The front flange of a small servo motor bolts it to a robot arm and carries the front shaft bearing; 20,000 are needed a year. Measured rearward from the mounting face, the arm takes a 40 mm square face with a pilot 30 h7, 2.5 high, and two M4 screws on a 46 circle at 45 and 225 degrees. The bearing, 22 × 7, starts at 0 with a wave washer 1.35 high ahead of it, and an 8 mm shaft passes through. The stator frame, 40 square with a 36.2 bore, meets the flange at 5; its corners at 45 and 225 degrees are scooped out to 19.4 from the axis, which leaves room for the M4 heads behind the flange, and parts inside it begin at 6.7. Two M3 tie screws at (-15.6, 15.6) and (15.6, -15.6) end at 0.7, and a 2 mm spring pin at (11.5, -17.2) enters by 3. The bearing pushes sideways with 122 N, and the motor's torque peaks at 0.48 N m.

At this volume a die casting in A380 pays, with only the working faces machined. The plate is 5 thick. Its edges have 1.5 degrees of draft, so it is 0.13 a side smaller at the mounting face.

Pilot, bearing seat and rear spigot are turned. The spigot is 36.16 across, 0.04 under the frame's bore, and ends at 6.5, which is 0.2 short of the parts inside. The seat is 22.01, so the bearing can slide under its washer. Its floor lies at -1.35 and leaves 1.15 of metal in the pilot. The shaft's hole is 8.6, which gives 0.3 a side.

A solid disc between bearing and spigot would be a thick lump that shrinks and pores. A cored ring 3.6 deep evens the wall and leaves 2.9 to the mounting face. The tie screws get 5 - 0.7 = 4.3 of thread. The pin's hole is 3.5 deep, 0.5 more than the pin enters.

CAD program (build123d, mm):

```python
"""Flange."""

import math
from build123d import *

BODY_HALF = 20
BODY_CORNER = 2
SCOOP_ANGLE = 45
FRAME_AT = 5
TIE_OFFSET = 15.6
TIE_SCREWS = [(-TIE_OFFSET, TIE_OFFSET), (TIE_OFFSET, -TIE_OFFSET)]
DOWEL_D = 2
DOWEL_DEPTH = 3.5
DOWEL_PLACE = (11.5, -17.2)
M3 = 3
LEAD_IN = 0.3
SPIGOT_PLAY = 0.04
CAST_DRAFT = 1.5
CORE_DRAFT = 6
PILOT_D, PILOT_H = 30, 2.5
MOUNT_CIRCLE, MOUNT_HOLE = 46, 4.5
SHAFT_HOLE = 8.6
FRONT_SPIGOT_H = 1.5
FLANGE_GROOVE = (13.2, 16.4, 3.6)  # inner radius, outer radius, depth
FRONT_BEARING = (8, 22, 7, 12.5, 13, 3.97, 7)  # 608: bore, outside, width, inner ring, shields' bore, ball, balls
BEARING_PLAY = 0.01
WAVE_H = 1.35
FRONT_SEAT = 36.2  # the stator frame's bore, which takes the spigot


def tan(degrees):
    return math.tan(math.radians(degrees))


def turned(points):
    """Half section through the axis, from (radius, z) corners."""
    return Face(Wire.make_polygon([(r, 0, z) for r, z in points]))


def flange_bore():
    seat, top = (FRONT_BEARING[1] + BEARING_PLAY) / 2, FRAME_AT + FRONT_SPIGOT_H
    return [(SHAFT_HOLE / 2 + LEAD_IN, -PILOT_H), (SHAFT_HOLE / 2, LEAD_IN - PILOT_H), (SHAFT_HOLE / 2, -WAVE_H),
            (seat, -WAVE_H), (seat, top - LEAD_IN), (seat + LEAD_IN, top)]


def flange_groove():
    """Cored ring between bearing boss and spigot, which evens the wall."""
    inner, outer, depth = FLANGE_GROOVE
    top, lean = FRAME_AT + FRONT_SPIGOT_H, depth * tan(CORE_DRAFT)
    with BuildSketch(Plane.XZ, mode=Mode.PRIVATE) as groove:
        Polygon((inner - tan(CORE_DRAFT), top + 1), (inner + lean, top - depth), (outer - lean, top - depth), (outer + tan(CORE_DRAFT), top + 1), align=None)
        fillet(groove.vertices().group_by(Axis.Y)[0], 0.8)
    return groove.sketch


top, spigot = FRAME_AT + FRONT_SPIGOT_H, (FRONT_SEAT - SPIGOT_PLAY) / 2
with BuildPart() as flange:
    with BuildSketch(Plane.XY.offset(FRAME_AT)):
        RectangleRounded(2 * BODY_HALF, 2 * BODY_HALF, BODY_CORNER)
    extrude(amount=-FRAME_AT, taper=CAST_DRAFT)
    revolve(turned([(0, -PILOT_H), (PILOT_D / 2 - LEAD_IN, -PILOT_H), (PILOT_D / 2, LEAD_IN - PILOT_H), (PILOT_D / 2, 1),
                    (spigot, 1), (spigot, top - LEAD_IN), (spigot - LEAD_IN, top), (0, top)]), Axis.Z)
    revolve(turned([(0, -PILOT_H), *flange_bore(), (0, top)]), Axis.Z, mode=Mode.SUBTRACT)
    revolve(flange_groove(), Axis.Z, mode=Mode.SUBTRACT)
    with PolarLocations(MOUNT_CIRCLE / 2, 2, SCOOP_ANGLE):
        Hole(MOUNT_HOLE / 2)
    with Locations(*TIE_SCREWS):
        Hole(M3 / 2)
    with Locations((*DOWEL_PLACE, FRAME_AT)):
        Hole(DOWEL_D / 2, DOWEL_DEPTH)

result = flange.part
```
